Inside a printer's head box, a lead screw pushes a slide toward the wall. This part ties the screw's nut to the slide. Datum: the screw's axis.

- Nut: brass, flange 22 mm across, barrel 10.2 mm across and 10 mm long. Four M3 threads in the flange on an 8 mm radius.
- Slide: a flat plate 6 mm thick, parallel to the screw, its near face 19 mm from the axis. It ends 19 mm below the axis. Countersunk M3 screws come through it, 9 mm above and below the axis.
- Thrust: 150 N in use and 200 N at most, both ways along the screw.
- The screw is held only in its motor, so the nut must be able to settle where the screw runs before it is fixed.
- 200 a year.

Thrust acts 19 mm from the slide's face, so the bracket is a small plate standing on edge, and its thickness sets the load on the screws. At 8 mm they sit 4 mm from the tilting edge: 200 x 19 / 4 = 950 N, or 475 N for each M3. A 6 mm plate would raise that to 633 N.

The plate is 34 x 30 mm, which covers the nut's flange and stays 4 mm short of the slide's lower end. It is cut from 6061-T6 by laser, and its edges are then milled, because the seating edge must hold the nut square to the screw.

The bore is 10.6 mm and the flange holes 3.4 mm, so the nut can shift 0.2 mm any way. It is tightened with the slide drawn in, close to the motor, where the screw can give least. The two edge threads are 7.5 mm deep and pass clear of the flange holes.

The model, in CadQuery:

```python
"""Nut bracket. The nut has 0.2 of play all round, and is screwed tight where the screw puts it with the slide drawn in."""

import cadquery as cq

CLEARANCE = {3: 3.4, 4: 4.5, 5: 5.5, 6: 6.6, 8: 9}
PITCH = {3: 0.5, 4: 0.7, 5: 0.8, 6: 1, 8: 1.25, 12: 1}  # M12 is the fine thread


def pair(half, middle=0):
    return (middle - half, middle + half)


GUIDE_20 = dict(w=20, h=17.5, pitch=60, screw=5, hole=6, head=9.5, sink=8.5, top=30, gap=4.6, wide=44, long=77.5, steel=50.5, along=36, across=32, thread=5, deep=6)
GUIDE_12 = dict(w=12, h=8, pitch=25, screw=3, hole=3.5, head=6, sink=4.5, top=13, gap=3, wide=27, long=34.7, steel=21.7, along=15, across=20, thread=3, deep=3.5)
THIN_T = 6
LIFT_PLATE_X = GUIDE_20["top"]
BASE_X = LIFT_PLATE_X + THIN_T
INSIDE_X = BASE_X + THIN_T
SCREW_X = 80
BRACKET_T = 8
NUT_BRACKET_HALF = 15
NUT_HOLES, NUT_BARREL = [(8, 0), (0, 8), (-8, 0), (0, -8)], 10.2
NUT_BRACKET_SCREWS = pair(9)
SLIDE_X = INSIDE_X + GUIDE_12["top"]


def tapped(body, m, plane, points, depth):
    """A blind thread is drilled three pitches deeper."""
    return (
        body.copyWorkplane(cq.Workplane(plane))
        .pushPoints(points)
        .circle(m / 2)
        .cutBlind(depth)
        .pushPoints(points)
        .circle(round(m - PITCH[m], 1) / 2)
        .cutBlind(depth + 3 * PITCH[m])
    )


root = SLIDE_X + THIN_T - SCREW_X
bracket = (
    cq.Workplane("XY")
    .moveTo((root + NUT_BRACKET_HALF) / 2, 0)
    .rect(NUT_BRACKET_HALF - root, 2 * NUT_BRACKET_HALF)
    .extrude(BRACKET_T)
    .edges("|Z")
    .fillet(2)
    .faces(">Z")
    .workplane(origin=(0, 0, BRACKET_T))
    .hole(NUT_BARREL + 0.4)
    .pushPoints(NUT_HOLES)
    .hole(CLEARANCE[3])
)
root_face = cq.Plane(origin=(root, 0, BRACKET_T / 2), xDir=(0, 1, 0), normal=(1, 0, 0))
bracket = tapped(bracket, 3, root_face, [(s, 0) for s in NUT_BRACKET_SCREWS], 7.5)

result = bracket
```
